A machine's guard door has a polycarbonate pane on its inside, with a shutter that slides up and down behind it. This part backs the pane's top edge; a second one backs the bottom edge. Heights are from the pane's middle.

- Pane: 362 mm wide, 576 mm high, 5 mm thick. Two 6 mm holes at its top edge serve this part, 139 mm either side of centre, at a height of 279 mm; the bottom edge mirrors them.
- M5 x 30 screws come from the door's front and reach 10 mm past the pane's back.
- The shutter's guides run up both sides of the pane, 302 mm apart.
- The raised shutter's top edge stops at 269.5 mm and must stay clear.
- It only clamps the pane and steadies it against a push of the hand.
- 80 a year.

The pane's end screws need a thread behind them, and a 5 mm plastic edge is easily bent between two screws 278 mm apart. One straight bar does both jobs better than loose nuts.

I saw it from 18 x 15 mm bar in 6061-T6. At 300 mm long it leaves 1 mm to the guide at each end. The 18 mm side lies on the pane: centred on the holes at 279 mm, it reaches from the pane's edge at 288 mm to 270 mm, which leaves 0.5 mm above the raised shutter. A 20 mm bar on the same holes would foul it.

The 15 mm depth gives the stiffness against a push. Both M5 threads go right through, so the screws, which enter 10 mm or two diameters, cannot touch bottom before the pane is tight.

The bar is the same either way up, so one piece serves top and bottom.

The model, in build123d:

```python
"""Shutter bar. The origin is midway between its screws, 279 mm from the pane's middle; z = 0 lies on the pane's back."""

from build123d import *

PANE = (362, 576)
PANE_SCREWS = [(171, 279), (171, 247), (139, 279)]  # at each corner
GUIDE_W = 30
GUIDE_T = 15
SHUTTER_BAR_W = 18
ADD, CUT = Mode.ADD, Mode.SUBTRACT
X, Y, Z = Vector(1, 0, 0), Vector(0, 1, 0), Vector(0, 0, 1)
ORIGIN = [(0, 0, 0)]


def level(places, z):
    return [(p[0], p[1], z) for p in places]


def aim(at, way, across=None):
    """A place whose z points along way."""
    return Plane(origin=at, z_dir=way, x_dir=across or (Y if abs(Vector(way).X) > 0.9 else X - Vector(way) * Vector(way).X)).location


def boss(d, length, places=ORIGIN, way=Z, mode=ADD):
    with Locations(*[aim(p, way) for p in places]):
        Cylinder(d / 2, length, align=(Align.CENTER, Align.CENTER, Align.MIN), mode=mode)


def drill(d, depth, places=ORIGIN, way=Z):
    boss(d, depth, places, way, CUT)


def outline(corners):
    """A sketch through corners (u, v) or (u, v, radius)."""
    points = [c[:2] for c in corners]
    turn = sum(a[0] * b[1] - b[0] * a[1] for a, b in zip(points, points[1:] + points[:1]))
    with BuildSketch(mode=Mode.PRIVATE) as shape:
        Polygon(*(points if turn > 0 else points[::-1]), align=None)
        for u, v, radius in (c for c in corners if len(c) > 2):
            fillet(shape.vertices().sort_by_distance((u, v, 0))[0], radius)
    return shape.sketch


def rectangle(w, h, r=0, at=(0, 0)):
    return outline([(at[0] + x * w / 2, at[1] + y * h / 2, r)[:3 if r else 2] for x, y in ((-1, -1), (1, -1), (1, 1), (-1, 1))])


def prism(sketch, start, end, plane=Plane.XY, mode=ADD):
    extrude(plane.offset(start) * sketch, amount=end - start, dir=plane.z_dir, mode=mode)


w = PANE[0] - 2 * GUIDE_W - 2
h = SHUTTER_BAR_W
t = GUIDE_T
hole = 5
places = [(s * PANE_SCREWS[2][0], 0) for s in (-1, 1)]
r = 0

with BuildPart() as piece:
    prism(rectangle(w, h, r), 0, t)
    drill(hole, t, level(places, 0))

result = piece.part
```
